Please design the stationary outer ring of a spindle ball bearing, 20,000 a year. Heights count from its lower face.

- **Housing:** 42 mm seat, ring 12 mm high. The upper face bears on a shoulder open to 37 mm, with an R0.6 fillet.
- **Balls:** eleven, 6.35 mm, centres on a 31 mm circle at height 5.967. They press outward and 15° upward. Seated on the inner ring, they span 37.34 mm. A 50 N preload draws this ring down 0.006 mm, and its faces must then be flush with the inner ring's.
- **Cage:** a 34.55 mm rim, from height 7.5 to 10.5, needs centring with 0.25 mm of play. Below it the cage grows to 35.3 mm.

Peaks are 6,000 N radial (2,820 N on one ball) or 3,000 N upward thrust, at up to 120 °C. The ring goes on last, from above, and must then stay on in handling. For assembly it may be heated to 120 °C and the rest chilled to −20 °C.

Thrust goes one way, so only the upper side of the raceway needs a full shoulder. It rises 1.28 mm to a 34.8 mm land, which also centres the cage rim with the 0.25 mm asked.

Below the balls the ring has to pass and then hold. The groove ends in a lip of 37.29 mm, 0.05 mm under the ball set. Heating and chilling open that by about 0.063 mm. From the lip the bore tapers out to 38 mm as a lead-in.

The groove radius is 0.53 of the ball diameter. Its centre is set back along the 15° load line, then lowered 0.006 mm so that the faces lie flush under preload.

Hardened 100Cr6 bears the ball pressure. The ring is turned from tube, from the counterbore side, so outside, groove and land share one chucking. After hardening it is ground, and the groove superfinished. The upper outside corner is 0.8 mm, to clear the R0.6 fillet.

CAD program (OpenSCAD, mm):

```openscad
// Outer ring. A full shoulder above the raceway; a retaining lip and a counterbore below it.

$fn = 192;

BORE = 20;  // ISO 15 shaft seat
OUTSIDE = 42;  // ISO 15 housing seat
WIDTH = 12;
CORNER = 0.8;  // clears the R0.6 fillets of shaft and housing shoulders
CORNER_R = 2.5;  // these corners are slightly crowned
EDGE_BREAK = 0.2;
BALL_D = 6.35;  // 1/4 inch, ISO 3290 grade 5
PITCH_D = (BORE + OUTSIDE) / 2;
CONTACT = 15;  // contact angle
PRELOAD_STEP = 0.006;  // the rings spring this far along the axis as the preload draws their faces flush
INNER_GROOVE_R = 0.52 * BALL_D;
OUTER_LAND_D = 34.8;
OUTER_CHAMFER = 0.5;  // at the land, and round the narrow face
OUTER_GROOVE_R = 0.53 * BALL_D;
LIP_GRIP = 0.05;  // on diameter, over balls that lie at the bottom of the inner raceway
COUNTERBORE_D = 38;  // at the narrow face, from which it tapers up to the lip as a lead-in
LOAD_LINE = [cos(CONTACT), sin(CONTACT)];
INNER_OFFSET = LOAD_LINE * (INNER_GROOVE_R - BALL_D / 2);
BALL_CENTRE = [PITCH_D / 2, WIDTH / 2 - INNER_OFFSET.y];
INNER_GROOVE = BALL_CENTRE + INNER_OFFSET;
OUTER_GROOVE = BALL_CENTRE - LOAD_LINE * (OUTER_GROOVE_R - BALL_D / 2) - [0, PRELOAD_STEP];
INNER_RACEWAY_D = 2 * (INNER_GROOVE.x - INNER_GROOVE_R);
LIP_D = INNER_RACEWAY_D + 2 * BALL_D - LIP_GRIP;
LIP_Z = OUTER_GROOVE.y - sqrt(pow(OUTER_GROOVE_R, 2) - pow(LIP_D / 2 - OUTER_GROOVE.x, 2));
LAND_Z = OUTER_GROOVE.y + sqrt(pow(OUTER_GROOVE_R, 2) - pow(OUTER_LAND_D / 2 - OUTER_GROOVE.x, 2));

outside = OUTSIDE / 2;
land = OUTER_LAND_D / 2;
mouth = COUNTERBORE_D / 2;

lead_in = [LIP_D / 2 - mouth, LIP_Z];  // from the mouth up to the lip
crown = asin(CORNER / sqrt(2) / CORNER_R);  // half the angle of a corner's arc
crown_centre = [outside, WIDTH] - [1, 1] * (CORNER / 2 + CORNER_R * cos(crown) / sqrt(2));

function arc(centre, r, from, to) =
    let (steps = ceil($fn * abs(to - from) / 360))
    [for (i = [0:steps])
        let (a = from + (to - from) * i / steps)
        centre + r * [cos(a), sin(a)]];

module ring() {
    rotate_extrude()
        polygon(concat(
            [[land + OUTER_CHAMFER, WIDTH]],
            arc(crown_centre, CORNER_R, 45 + crown, 45 - crown),
            [
                [outside, OUTER_CHAMFER],
                [outside - OUTER_CHAMFER, 0],
                [mouth + EDGE_BREAK, 0],  // mouth of the counterbore
                [mouth, 0] + EDGE_BREAK * lead_in / norm(lead_in),
            ],
            arc(OUTER_GROOVE, OUTER_GROOVE_R,
                atan2(LIP_Z - OUTER_GROOVE.y, LIP_D / 2 - OUTER_GROOVE.x),
                atan2(LAND_Z - OUTER_GROOVE.y, land - OUTER_GROOVE.x)),  // raceway
            [[land, WIDTH - OUTER_CHAMFER]]
        ));
}

ring();
```
